Design the fixed, internally toothed ring of a 50:1 strain wave reducer. Datum: motor-side face, z = 0.

Housing: mounting face at z = -10, centring by an 85 H7 bore with a 68 mm recess, or a 67 H7 register, either 3.5 mm deep; twelve M4 screws on a 75 mm circle from 0 degrees; two 4 mm dowels on that circle at 45 and 225 degrees. The ring must come out of a tight pilot with M4 screws.

Inside runs a hardened 100-tooth cup, 64.5 mm over its tips when round, bent by 0.5 mm out and in at z = -7. Its full teeth span z = -13 to -3. Their envelope is a gap 0.66 mm wide at 65 mm diameter, with straight sides at 25 degrees to its middle outwards and a convex 2 mm arc inwards. The cup enters from z = 0, 65 mm across and up to 0.5 mm off centre.

Peak torque 98 N m, greased and sealed. 10,000 a year.

Two lobes and a ratio of 50 call for two teeth more than the cup, so 102. A tip diameter of 63.9 mm puts the teeth 0.8 mm deep on the long axis and leaves 0.2 mm on the short one. Roots and tips are rounded by 0.2 mm, which leaves 0.18 mm over the cup's tips at z = -7.

Ductile iron is sand cast, turned and broached. The broach must pass right through, so the bore has no shoulder. It is turned to 63.8 mm first, so that the broach cuts the tips too. A 2 mm bevel opening to 66.4 mm catches the cup 0.7 mm off centre.

The 10 mm flange carries the 85 mm pilot and a 3 mm collar the 67 mm one. Over the tooth roots the collar keeps only 0.57 mm, so it centres and carries no screws. Level with the flange, the 0.4 mm radius at its foot would ride on a sharp-edged 67 mm register and hold the flange up to 0.4 mm off its face. A groove in the flange's own face, 1 mm wide and 0.5 mm deep, sinks the radius 0.1 mm below it, so the register needs no chamfer. The groove stays 0.55 mm clear of the screw holes' chamfers, but makes the collar's thin wall 0.5 mm longer. Twelve M4 at 4 kN hold 12 x 4,000 x 0.15 x 0.0375 = 270 N m by friction. Two M4 jacking threads sit midway between screw holes.

CAD program (build123d, mm):

```python
"""Circular spline. Motor-side face on z = 0."""

from math import cos, degrees, radians, sin, tan
from build123d import *

RING_TEETH = 102
RING_TIP_D = 63.9
TOOTH_BEVEL = 2  # length of the lead-in at the teeth's ends
RING_GAP, RING_GAP_D = 0.66, 65  # the gap's width where arc and tangent meet; it leaves no backlash
RING_FLANK_ANGLE, RING_ARC_R, RING_ROOT_R, RING_TIP_R = 25, 2, 0.2, 0.2
RING_D, RING_WIDTH = 85, 10  # h6 pilot
COLLAR_D, COLLAR_HEIGHT = 67, 3  # h6 pilot
COLLAR_GROOVE_WIDTH, COLLAR_GROOVE_DEPTH = 1, 0.5  # in the flange's face; sinks the radius at the collar's foot clear of a sharp-edged register
RING_BEVEL_D = 66.4
RING_BORE = RING_TIP_D - 0.1  # before the teeth are cut, tips and all
COLLAR_BEVEL_D = 66
RING_PCD, RING_BOLTS, RING_BOLT_D = 75, 12, 4.5  # ISO 273 clearance for ISO 4762 M4
RING_JACK_D = 4
RING_JACK_ANGLE = 135
DOWEL_D, RING_DOWEL_ANGLE = 4, 45  # two H7 holes for ISO 8734 pins
EDGE, HOLE_EDGE, TOOL_NOSE = 0.3, 0.2, 0.4  # chamfers, and the radius in turned corners


def polar(radius, angle):
    return radius * cos(radians(angle)), radius * sin(radians(angle))


def ring_bore():
    """The ring's toothed bore, with a gap on +x."""
    meet = Vector(RING_GAP_D / 2, RING_GAP / 2)
    apex = (meet.X + meet.Y / tan(radians(RING_FLANK_ANGLE)), 0)
    with BuildSketch() as one_gap:
        with BuildLine():
            Line(apex, meet)
            arc = CenterArc(meet + Vector(polar(RING_ARC_R, 90 - RING_FLANK_ANGLE)), RING_ARC_R, 270 - RING_FLANK_ANGLE, -RING_FLANK_ANGLE)
            Line(arc @ 1, ((arc @ 1).X, 0))
            mirror(about=Plane.XZ)
        make_face()
        Circle(RING_TIP_D / 2)
        fillet(one_gap.vertices().sort_by(Axis.X)[:2], RING_TIP_R)
        fillet(corner(one_gap, *apex), RING_ROOT_R)
    tips, *flanks = one_gap.edges().sort_by(SortBy.LENGTH, reverse=True)
    half = 180 - degrees(tips.length / RING_TIP_D)
    with BuildSketch() as bore:
        with BuildLine() as line:
            add(flanks)
            CenterArc((0, 0), RING_TIP_D / 2, half, 360 / RING_TEETH - 2 * half)
        make_face([place * edge for place in PolarLocations(0, RING_TEETH) for edge in line.edges()])
    return bore.sketch


def corner(sketch, x, y):
    return sketch.vertices().sort_by_distance((x, y, 0))[0]


def chamfered_hole(d, top, bottom, both=True):
    """A through hole with its upper mouth or both mouths chamfered, as a solid."""
    with BuildPart() as hole:
        with BuildSketch(Plane.XZ):
            lower = [(d / 2 + HOLE_EDGE, bottom), (d / 2, bottom + HOLE_EDGE)] if both else [(d / 2, bottom)]
            Polygon((0, bottom), *lower, (d / 2, top - HOLE_EDGE), (d / 2 + HOLE_EDGE, top), (0, top), align=None)
        revolve(axis=Axis.Z)
    return hole.part


back = -RING_WIDTH - COLLAR_HEIGHT
groove_side, groove_floor = COLLAR_D / 2 + COLLAR_GROOVE_WIDTH, COLLAR_GROOVE_DEPTH - RING_WIDTH
bore = ring_bore()
holes = [(chamfered_hole(d, 0, -RING_WIDTH), count, angle) for d, count, angle in ((RING_BOLT_D, RING_BOLTS, 0), (RING_JACK_D, 2, RING_JACK_ANGLE), (DOWEL_D, 2, RING_DOWEL_ANGLE))]
with BuildPart() as ring:
    with BuildSketch(Plane.XZ) as section:
        Polygon((RING_BEVEL_D / 2, 0), (RING_BORE / 2, -TOOTH_BEVEL), (RING_BORE / 2, back + TOOTH_BEVEL), (COLLAR_BEVEL_D / 2, back), (COLLAR_D / 2, back),
                (COLLAR_D / 2, groove_floor), (groove_side, groove_floor), (groove_side, -RING_WIDTH), (RING_D / 2, -RING_WIDTH), (RING_D / 2, 0), align=None)
        chamfer(section.vertices().group_by(Axis.X)[-1], EDGE)
        chamfer(corner(section, COLLAR_D / 2, back), HOLE_EDGE)
        fillet([corner(section, x, groove_floor) for x in (COLLAR_D / 2, groove_side)], TOOL_NOSE)
    revolve(axis=Axis.Z)
    for hole, count, angle in holes:
        with PolarLocations(RING_PCD / 2, count, angle):
            add(hole, mode=Mode.SUBTRACT)
    extrude(bore, amount=-back, dir=(0, 0, -1), mode=Mode.SUBTRACT)

result = ring.part
```
